Dust and water thrown up by a vehicle's drive wheel must not reach the electronics and the greased lift screws beside and above it. Take the wheel's centre as datum, x outward and z up, in mm: the wheel is 200 across and 50 wide and can rise by 11, its suspension arm runs alongside with its outer face at x −36.5 and with screw heads that stand out to x −28.5 and come up to z 61 when the wheel is fully up, the 2 mm floor sheet of the painted steel upper body has its top at z 114 and its edge at x 28, and a circuit board lies over it with its underside at z 122. The part belongs to that body and stays on it when the wheel is taken out downward; 400 a year, two per vehicle.

It is a box open at the bottom and on the outer side, folded from one 2 mm DC01 blank, the same steel as the body, so it can be welded to it and coated with it.

The roof lies on the floor sheet with a lap of 3 mm and ends at z 116, which leaves 6 mm to the board. Its underside is 14 mm over the resting tyre, so about 3 mm remains when the wheel is fully up.

The inner wall has to stand between tyre and arm, which are 11.5 mm apart. At x −32 to −30 it leaves 4.5 mm to the arm and 5 mm to the tyre. The end walls are 188 mm apart over their outsides, and all three walls reach down to z 65, well below the tyre's top; the inner one can't go much lower, as it ends 4 mm over the arm's screw heads when the wheel is fully up. Their corners are left with a slit of 0.5 mm, since spray only has to be caught there. Above the slits, the bends leave a notch of 5 x 5 mm in both inner corners of the roof, and one of them would lie open under the board. Both are filled with weld, on a copper backing, before the part goes onto the floor sheet. If the outer corners of the roof were notched alike, a hole of 2 x 5 mm would stay open in each, as the floor sheet covers only 3 mm there, and again one of them would be under the board. So the roof's lap runs on past the end walls at the full width of 188 mm. That leaves a slit of 0.5 x 5 mm beside each end wall, which is closed with weld once the part lies on the floor sheet, before the two are coated.

The part in FreeCAD (millimetres):

```python
"""Wheel arch. It keeps what the tread throws from the board and the lift's screws.

The origin lies on the floor in the middle of the vehicle, x outward and z up; the wheel's centre is at x 222, z 100.
"""

import math

import FreeCAD as App
import Part
from FreeCAD import Vector

SKIN = 2  # sheet thickness and inner bend radius
SOFFIT_Z = 212
WHEEL_ARCH_XS, WHEEL_ARCH_Y, WHEEL_ARCH_Z, WHEEL_ARCH_TOP = (190, 253), 94, 165, SOFFIT_Z + 2 * SKIN  # an arch over each drive wheel laps the soffit
SIDES = (1, -1)


def block(xs, ys, zs):
    size = [abs(b - a) for a, b in (xs, ys, zs)]
    return Part.makeBox(*size, Vector(min(xs), min(ys), min(zs)))


def rounded(corners, radius):
    """The edges of an open line with right-angled corners, each rounded to the radius."""
    edges = []
    start = corners[0]
    for before, corner, after in zip(corners, corners[1:], corners[2:]):
        a = (before - corner).normalize() * radius
        b = (after - corner).normalize() * radius
        middle = corner + (a + b) * (1 - math.sqrt(0.5))
        edges.append(Part.LineSegment(start, corner + a).toShape())
        edges.append(Part.Arc(corner + a, middle, corner + b).toShape())
        start = corner + b
    edges.append(Part.LineSegment(start, corners[-1]).toShape())
    return edges


def folded(*corners, t=SKIN):
    """The section of a sheet folded at right angles, from its outer line; t is also the inner radius."""
    inside = [corners[0] + (corners[2] - corners[1]).normalize() * t]
    for before, corner, after in zip(corners, corners[1:], corners[2:]):
        inside.append(corner + ((before - corner).normalize() + (after - corner).normalize()) * t)
    inside.append(corners[-1] + (corners[-3] - corners[-2]).normalize() * t)
    inside.reverse()

    edges = rounded(corners, 2 * t)
    edges.append(Part.LineSegment(corners[-1], inside[0]).toShape())
    edges += rounded(inside, t)
    edges.append(Part.LineSegment(inside[-1], corners[0]).toShape())
    return Part.Face(Part.Wire(edges))


(inner, outer), y, low, top, bend = WHEEL_ARCH_XS, WHEEL_ARCH_Y, WHEEL_ARCH_Z, WHEEL_ARCH_TOP, 2 * SKIN + 1

end = bend - y
along = folded(Vector(outer, end, top), Vector(inner, end, top), Vector(inner, end, low)).extrude(Vector(0, 2 * (y - bend), 0))

x = inner + bend
across = folded(Vector(x, y, low), Vector(x, y, top), Vector(x, -y, top), Vector(x, -y, low)).extrude(Vector(outer - inner - 2 * bend, 0, 0))

parts = [across, block((inner, inner + SKIN), (-y, y), (low, top - bend))]
for s in SIDES:
    parts.append(block((inner + SKIN + 0.5, inner + bend), (s * y, s * (y - SKIN)), (low, top - bend)))
    parts.append(block((inner + 1, inner + bend), (s * (y - 1), s * (y - bend)), (top - bend, top - 1)))  # the weld that fills the notch between the bends, drawn as a plain block
    parts.append(block((outer - bend + 0.5, outer), (s * y, s * (y - bend)), (top - SKIN, top)))  # the lap runs on past the end wall; weld closes the slit

result = along.multiFuse(parts).removeSplitter()
Part.show(result)
```
